A worm gear case on a water cannon needs a part that closes one end, keeps the worm's bearing in and carries the gear motor. The datum is the worm's axis on the case's end face; y points away from the worm wheel.

- Case: 40 mm wide at this face, four M4 holes at x ±14.5, y ±16.
- Bearing: 32 mm outside, with a shim of 22 mm bore behind it, just under the face.
- Motor: flange 76 × 76 mm, centred at y 22, held by four M4 screws 33 mm either way from that centre; they reach 6 mm past the flange. Its 15 mm output sleeve is on the worm's axis and starts 1.5 mm inside the flange's face; the worm's 10 mm shaft passes through this part into it.

At peak torque the worm pushes outward with 1.93 kN, and the motor gives 5 N m. Spray reaches it. Two per robot, 100 a year.

The motor is wider than the case and sits off the worm's axis, so an adapter must overhang. A flat plate does it: stainless 304 for the spray, cut by laser, then drilled, countersunk, tapped and tumbled.

It is 78 × 84 mm, just larger than the motor's flange. The screws into the case reach under the motor, so they are countersunk. The motor's own screws go into M4 threads through the full 6 mm.

The 26 mm hole clears the worm's turning 10 mm shaft, yet leaves a 3 mm lip over the 32 mm bearing and its shim. That lip takes the worm's thrust: 1.93 kN is about 480 N for each case screw. With some 7 mm between lip and screws, the plate bends at about 23 MPa.

The model, in OpenSCAD:

```openscad
// Motor plate.

$fn = 96;

CLEAR_4 = 4.5;

function corners(dx, dy, about = [0, 0]) =
    [for (s = [[1, 1], [-1, 1], [-1, -1], [1, -1]]) about + [s.x * dx, s.y * dy]];

END_SCREWS = corners(14.5, 16);
MOTOR_OFFSET = 22;
GEAR_MOTOR_SCREWS = corners(33, 33, [0, 22]);
END_T = 6;

eps = 0.01;

module outline() {
    offset(r = 4) offset(delta = -4)
        translate([-39, -23]) square([78, MOTOR_OFFSET + 39 + 23]);
}

// Holes right through the plate.
module drill(d, spots) {
    for (p = spots)
        translate([p.x, p.y, -eps]) cylinder(h = END_T + 2 * eps, d = d);
}

// 90 degree countersinks, r at the top face.
module countersink(r, spots) {
    for (p = spots)
        translate([p.x, p.y, END_T - r]) cylinder(h = r + eps, r1 = 0, r2 = r + eps);
}

module motor_plate() {
    difference() {
        linear_extrude(END_T) outline();
        drill(26, [[0, 0]]);
        drill(4, GEAR_MOTOR_SCREWS);
        drill(CLEAR_4, END_SCREWS);
        countersink(4.5, END_SCREWS);
    }
}

motor_plate();
```
